Users of our robot arm sometimes fit a hand of their own. It needs two air lines and one signal plug at the forearm, and this panel holds their sockets.

The forearm's side wall is flat there and has a window of 58 x 20 mm with 6.5 mm corner radii. Taking the window's centre as zero, M3 threads stand at 34 mm to each side on the long axis. Flat wall extends at least 45 mm to each side and 18 mm up and down.

Two push-in air unions and one round signal socket go in. All three have an M10 x 1 body and a 12 mm hexagon in front, with a 12 mm hexagon nut behind that must pass the window. Hoses are 4 mm at 5 bar; plugs are pushed and pulled by hand. The room is dry, but fingers and a 2.5 mm probe must stay out. 600 a year.

A flat cover with five holes needs no tool, so it is cut by laser from 2 mm DC01 sheet and zinc plated against rust. Steel of that thickness stays stiff across a 58 mm window when a plug is pulled.

The plate measures 78 x 28 mm with 5 mm corners. It overlaps the window by 10 mm at the ends and 4 mm above and below, which closes it against the probe.

The three 10.4 mm holes sit in a row, 19 mm apart. A 12 mm hexagon is 13.9 mm over its corners, so about 5 mm stays between neighbours. The outer nuts end 26 mm from the centre and pass the window, which reaches to 29. The panel can therefore be fitted with its sockets on the bench and then screwed on as a unit.

Two 3.4 mm holes at ±34 mm take the M3 screws.

The model, in build123d:

```python
"""Service plate."""

from collections import namedtuple
from build123d import *

SHEET = 2
UNION_D = 10
CLEARANCE = {2.5: 2.9, 3: 3.4, 4: 4.5, 5: 5.5, 8: 9}
COUNTERBORES = {2.5: 5.3, 3: 6.4, 4: 8}  # a head has twice the room that its shank has
SERVICE_PLATE = (78, 28)
SERVICE_PORTS = (-19, 0, 19)
SERVICE_SCREWS = (-34, 34)


def outline(points, plane=Plane.XY):
    """A polygon; a third number rounds that corner."""
    with BuildSketch(plane) as sketch:
        with BuildLine():
            Polyline([p[:2] for p in points], close=True)
        make_face()
        for p in points:
            if len(p) > 2:
                fillet(sketch.vertices().sort_by_distance((*p[:2], 0))[0], p[2])
    return sketch.sketch


def corners(w, h, about=(0, 0)):
    return [(about[0] + i * w / 2, about[1] + j * h / 2) for i, j in ((-1, -1), (1, -1), (1, 1), (-1, 1))]


def pad(w, h, r, about=(0, 0)):
    return outline([(*p, r) if r else p for p in corners(w, h, about)])


def upright(sketch, z0, z1, mode=Mode.ADD, taper=0):
    """Extrudes a plan from z0 to z1."""
    return extrude(Plane.XY.offset(z0) * sketch, amount=abs(z1 - z0), dir=(0, 0, z1 - z0), taper=taper, mode=mode)


Holes = namedtuple("Holes", "places d depth blind tap tap_depth bore sink ream", defaults=(False, 0, 0, None, 0, False))


def on_top(z, points):
    return [Pos(x, y, z) for x, y in points]


def cleared(places, m, depth, sunk=0, countersunk=False):
    return Holes(places, CLEARANCE[m], depth, bore=(COUNTERBORES[m], sunk) if sunk else None, sink=2.24 * m * countersunk)


def drill(*patterns):
    """Cuts each pattern: counterbore or countersink, thread at its major diameter, bore and drill point."""
    for h in patterns:
        mouth = (h.tap or h.d) / 2
        steps = [(h.bore[0] / 2, 0), (h.bore[0] / 2, h.bore[1]), (mouth, h.bore[1])] if h.bore else [(h.sink / 2, 0), (mouth, h.sink / 2 - mouth)] if h.sink else [(mouth, 0)]
        steps += [(mouth, h.tap_depth), (h.d / 2, h.tap_depth), (h.d / 2, h.depth)] if h.tap and h.blind else [(mouth, h.depth)]
        with BuildPart(mode=Mode.PRIVATE) as cutter:
            revolve(outline([(r, -z) for r, z in [(0, 0), *steps, (0, h.depth + 0.3 * h.d * h.blind)]], Plane.XZ), Axis.Z)
        with Locations(*h.places):
            add(cutter.part, mode=Mode.SUBTRACT)


with BuildPart() as plate:
    upright(pad(*SERVICE_PLATE, 5), 0, SHEET)
    drill(Holes(on_top(SHEET, [(x, 0) for x in SERVICE_PORTS]), UNION_D + 0.4, SHEET), cleared(on_top(SHEET, [(x, 0) for x in SERVICE_SCREWS]), 3, SHEET))

result = plate.part
```
